Carries the fixed points of three legs on one side of a small walking robot. Datum: crank axis; x ahead, z up.

- Lies flat on the chassis wall, held by M3 screws at (43.5, ±6.35) and (-54, 0).
- A servo's ears, 55 x 18.5 mm and 2.5 thick, stand on the same wall, centred at x 10.1, z 0. The servo must come out with the plate in place.
- Leg pivots: M3 standoffs at (±75.5, 0). Guide for the middle leg: M3 standoff at (0, 31.5). All stand on the outer face.
- Load at a pivot with the servo stalled and its push arm square to the crank: 33 N along the plate, acting 26.2 mm out from it in front and 27 mm behind.
- Pupils want spare M3 slots for brackets.
- Left and right sides are both needed: 4,000 a year in all, with little tooling.

All the interfaces lie in one plane, so a flat laser-cut plate does it, in 1.5 mm 5052-H32. With no bends or countersinks, the same blank turned over serves the other side.

The plate is 158.8 mm long and 31.8 deep, tapering below toward the pivots. A 13.5 mm wide tab rises to the guide. The 57 x 21.6 window leaves 0.3 mm behind the servo's ears and 1.7 ahead, so the servo slides out through it.

The pivot load twists the plate: 33 x 26.2 is about 865 N mm in front. The front pivot is weakest: its hole and a slot's end leave 14.4 mm of width. There the stress is 865 / (14.4 x 1.5² / 6) = 160 MPa, below this alloy's yield of about 190. A spare hole above the pivot, at (75.5, 12.3), would leave only 11.2 mm and 865 / (11.2 x 1.5² / 6) = 206 MPa, and a held leg could bend the plate a little, so there is none: pupils have the slots. A third front slot would run into the lower bolt hole, so there are two ahead and three behind. Tumbling takes off the burrs for pupils' hands.

The model, in build123d:

```python
"""Side plate, drawn flat about the crank axis: x is ahead, y is up (the brief's z), and z runs through the thickness."""

import math
from build123d import *

SHEET = 1.5
HOLE = 3.2
PIVOT_X = 75.5
GUIDE_Z = 31.5
PLATE_HALF_L, PLATE_HALF_H, PLATE_END_Z = 79.4, 15.9, -3.3
PLATE_LOW_X = (-35.5, 42.4)
PLATE_R = 3
TAB_W = 13.5
WINDOW_X, WINDOW_L, WINDOW_H = 10.8, 57, 21.6
ROW = 6.35
SIDE_SLOT = 19
REAR_SLOTS = [(-44.5 - 2 * ROW * k, ROW * k) for k in (1, 0, -1)]
FRONT_SLOTS = [(59 + ROW * k, ROW * k) for k in (1, 0)]
PLATE_HOLES = [(43.5, ROW), (43.5, -ROW)]


def round_corners(sketch, radius, *corners):
    fillet([v for v in sketch.vertices() if any(math.dist((v.X, v.Y), c) < 0.01 for c in corners)], radius)


def both_sides(half):
    """A half outline and its mirror image about the sketch's y axis."""
    return [*half, *[(-u, v) for u, v in reversed(half) if u]]


corners = [(-PLATE_HALF_L, PLATE_HALF_H), (-PLATE_HALF_L, PLATE_END_Z), *[(x, -PLATE_HALF_H) for x in PLATE_LOW_X], (PLATE_HALF_L, PLATE_END_Z), (PLATE_HALF_L, PLATE_HALF_H)]
with BuildPart() as plate:
    with BuildSketch() as outline:
        Polygon(*corners, align=None)
        with Locations((0, GUIDE_Z / 2)):
            SlotCenterToCenter(GUIDE_Z, TAB_W, rotation=90)
        round_corners(outline, PLATE_R, *corners, *both_sides([(TAB_W / 2, PLATE_HALF_H)]))
        with Locations((WINDOW_X, 0)):
            RectangleRounded(WINDOW_L, WINDOW_H, SHEET / 2, mode=Mode.SUBTRACT)
        with Locations(*REAR_SLOTS, *FRONT_SLOTS):
            SlotCenterToCenter(SIDE_SLOT, HOLE, mode=Mode.SUBTRACT)
        with Locations(*PLATE_HOLES, (PIVOT_X, 0), (-PIVOT_X, 0), (0, GUIDE_Z)):
            Circle(HOLE / 2, mode=Mode.SUBTRACT)
    extrude(amount=SHEET)

result = plate.part
```
